- Tilting middle piece of a camera head. Datum: tilt axis X; Z up, Y back.
- Fork: cheeks 44 mm apart, floor 41.5 mm below the axis. A fixed 27.96 mm journal crosses it. A 0.5 mm slip washer goes at each cheek.
- Tilt: 60° up, 90° down, set by a knob 41 mm across with an M6 screw, turning between the cheeks. A 4 mm pin, 15° below the back, must reach in to 12 mm radius and run in the journal's slot.
- Roll axis: along Y at Z 56. A journal in front has an 11.95 mm spigot, entering 13.5 mm and sliding 1 mm. Two 4 mm shoulder screws, 10 mm above and below, have 20 mm shoulders that start 1 mm ahead of the front face. An M6 bolt comes from behind.
- Loads: 6.5 N m at tilt, 4.3 N m at roll. 20,000 a year.

This piece is a clamp at the bottom and a bearing at the top, so it is an A380 die casting, powder coated, then bored and drilled. The coat must come first: at 0.06 mm or more on each wall, it would close the 0.04 mm of play between bore and journal.

It is 42.6 mm wide, which leaves 0.4 mm between the cheeks with both washers in. The 28 mm bore is slit 2.5 mm wide, and an M6 screw behind closes it. To hold 6.5 N m, friction at 14 mm radius must reach 465 N. The ring is 6 mm thick.

The neck is cored from both sides to an I shape with a 7.6 mm web, since most of the load is fore-and-aft bending. At the roll axis a boss fills the core and is reamed 12 mm for the spigot. From front to back it measures 18.5 mm, so the 20 mm shoulders leave the spigot its 1 mm of slide and 0.5 mm over. The shoulder screws' holes fit at 4.1 mm only in the front 5 mm and open to 4.5 mm behind. The screws then take the roll torque and the spigot takes the bending.

The model, in CadQuery:

```python
"""Link."""

from math import cos, radians, sin
import cadquery as cq

CORE_DRAFT = 2
STOP_PIN_D = 4
JOURNAL_D = 28
TILT = [-60, 90]
TILT_PIN_TURN = -sum(TILT) / 2
SHOULDER_D = 4
SHOULDER_R = 10
SHOULDER_GUIDE = 5  # their holes fit only next to the journal, so that the screws take no bending
ROLL_SPIGOT_D, ROLL_SPIGOT_L = 12, 14.5  # the journal's spigot slides in the link and carries the platform
LINK_W, LINK_R, LINK_BACK, LINK_TOP, LINK_CORNER, ROLL_Z = 42.6, 20, -1.5, 77, 8, 56
LUG_LEAN, LUG_END, LUG_BACK, TILT_SCREW_U, TILT_SLIT, TILT_SLIT_W = 20, 27.5, 14, 21.5, -4, 2.5


def hole(at, along, d, depth, **more):
    return dict(at=cq.Vector(at), along=cq.Vector(along), d=d, depth=depth, **more)


def lug_point(u, w):
    """Y and Z of a point on the link's leaning clamp lugs: u outward along the slit, w across it."""
    a = radians(LUG_LEAN)
    return u * sin(a) + w * cos(a), u * cos(a) - w * sin(a)


TILT_PIN_WAY = cq.Vector(0, cos(radians(TILT_PIN_TURN)), sin(radians(TILT_PIN_TURN)))
LINK_HOLES = [
    hole((0, -LINK_R, ROLL_Z), (0, 1, 0), ROLL_SPIGOT_D - 0.2, ROLL_SPIGOT_L + 0.5, ream=ROLL_SPIGOT_D),
    hole((0, LINK_BACK, ROLL_Z), (0, -1, 0), 6.6, 6),
    *[h for z in (-SHOULDER_R, SHOULDER_R) for h in (
        hole((0, LINK_BACK, ROLL_Z + z), (0, -1, 0), SHOULDER_D + 0.5, LINK_R + LINK_BACK - SHOULDER_GUIDE),
        hole((0, -LINK_R, ROLL_Z + z), (0, 1, 0), SHOULDER_D - 0.1, SHOULDER_GUIDE + 2, ream=SHOULDER_D + 0.1))],
    hole(TILT_PIN_WAY * LINK_R, TILT_PIN_WAY * -1, STOP_PIN_D - 0.2, 8, ream=STOP_PIN_D - 0.02),
    hole((0, *lug_point(TILT_SCREW_U, LUG_BACK)), (0, *lug_point(0, -1)), 5, 35, tap=6, tap_depth=33),
    hole((0, *lug_point(TILT_SCREW_U, LUG_BACK)), (0, *lug_point(0, -1)), 6.6, LUG_BACK - TILT_SLIT),
]


def revolved(points, at, along):
    """Revolves an outline of (radius, depth) points about an axis square to X."""
    plane = cq.Plane(origin=at, xDir=(1, 0, 0), normal=cq.Vector(1, 0, 0).cross(cq.Vector(along)))
    return cq.Workplane(plane).polyline(points).close().revolve(360, (0, 0), (0, 1))


def drill(body, holes):
    """Drilled, reamed and tapped holes; threads stand at their major diameter."""
    for h in holes:
        at, along, r, depth = h["at"], h["along"], h["d"] / 2, h["depth"]
        body = body.cut(revolved([(0, 0), (r, 0), (r, depth), (0, depth + 0.6 * r)], at, along))
        for d, length in (h.get("tap"), h.get("tap_depth")), (h.get("ream"), depth - 0.5):
            if d:
                body = body.cut(revolved([(0, 0), (d / 2, 0), (d / 2, length), (0, length)], at, along))
    return body


def across():
    """A workplane on the link's -X side, to extrude over its width."""
    return cq.Workplane("YZ", origin=(-LINK_W / 2, 0, 0))


def link_casting():
    upright = [(-LINK_R, 0), (0, 0), (LINK_BACK, LINK_R), (LINK_BACK, LINK_TOP - 0.7), (-LINK_R, LINK_TOP)]
    lugs = [lug_point(u, w) for u, w in ((0, -14), (0, LUG_BACK), (LUG_END, LUG_BACK), (LUG_END, -14))]
    link = (
        across().circle(LINK_R).extrude(LINK_W)
        .union(across().polyline(upright).close().extrude(LINK_W))
        .union(across().polyline(lugs).close().extrude(LINK_W))
        .faces(">Z").edges("<X or >X").fillet(LINK_CORNER)
    )
    for side in (-1, 1):
        x = side * LINK_W / 2
        link = link.cut(
            cq.Workplane("YZ", origin=(x, 0, 0))
            .circle(JOURNAL_D / 2 - 0.3).extrude(-side * LINK_W / 2, taper=CORE_DRAFT)
        )
        link = link.cut(
            cq.Workplane("YZ", origin=(x, (LINK_BACK - LINK_R) / 2, 44))
            .slot2D(57, 12, 90).extrude(-side * (LINK_W / 2 - 3.8), taper=2.5)
        )
        # coring
        link = link.cut(
            cq.Workplane("YZ", origin=(x, -14, 15.5))
            .slot2D(12, 5.5, 75).extrude(-side * (LINK_W / 2 - 3.5), taper=2.5)
        )

    # cored boss for the journal's spigot and the shoulder screws
    back, mouth = LINK_R + LINK_BACK, ROLL_SPIGOT_D / 2 - 0.3
    boss = (0, -LINK_R + 1, ROLL_Z)
    link = link.union(
        cq.Workplane("XZ", origin=boss).slot2D(2 * SHOULDER_R + 10.6, 10.6, 90).extrude(2 - back)
        .union(cq.Workplane("XZ", origin=boss).circle(ROLL_SPIGOT_D / 2 + 3).extrude(2 - back))
    )
    link = link.cut(revolved(
        [(0, 0), (mouth, 0), (mouth - 0.5, ROLL_SPIGOT_L), (2.8, ROLL_SPIGOT_L), (3, back), (0, back)],
        (0, -LINK_R, ROLL_Z), (0, 1, 0)))
    for z in -SHOULDER_R, SHOULDER_R:
        link = link.cut(revolved([(0, 0), (1.2, 0), (1.7, back), (0, back)], (0, -LINK_R, ROLL_Z + z), (0, 1, 0)))

    # coring of the clamp lug
    lug = cq.Plane(
        origin=(LINK_W / 2, *lug_point(TILT_SCREW_U - 0.2, 0.9)), xDir=(0, *lug_point(0, 1)), normal=(1, 0, 0))
    return link.cut(
        cq.Workplane(lug)
        .sketch().rect(15.8, 8.4).vertices().fillet(2).finalize()
        .extrude(4 - LINK_W, taper=1.4)
    )


slit = [
    lug_point(u, TILT_SLIT + side * TILT_SLIT_W / 2)
    for u, side in ((0, -1), (0, 1), (LUG_END + 1, 1), (LUG_END + 1, -1))
]
link = (
    link_casting()
    .cut(across().circle(JOURNAL_D / 2).extrude(LINK_W))
    .cut(across().polyline(slit).close().extrude(LINK_W))
)

result = drill(link, LINK_HOLES)
```
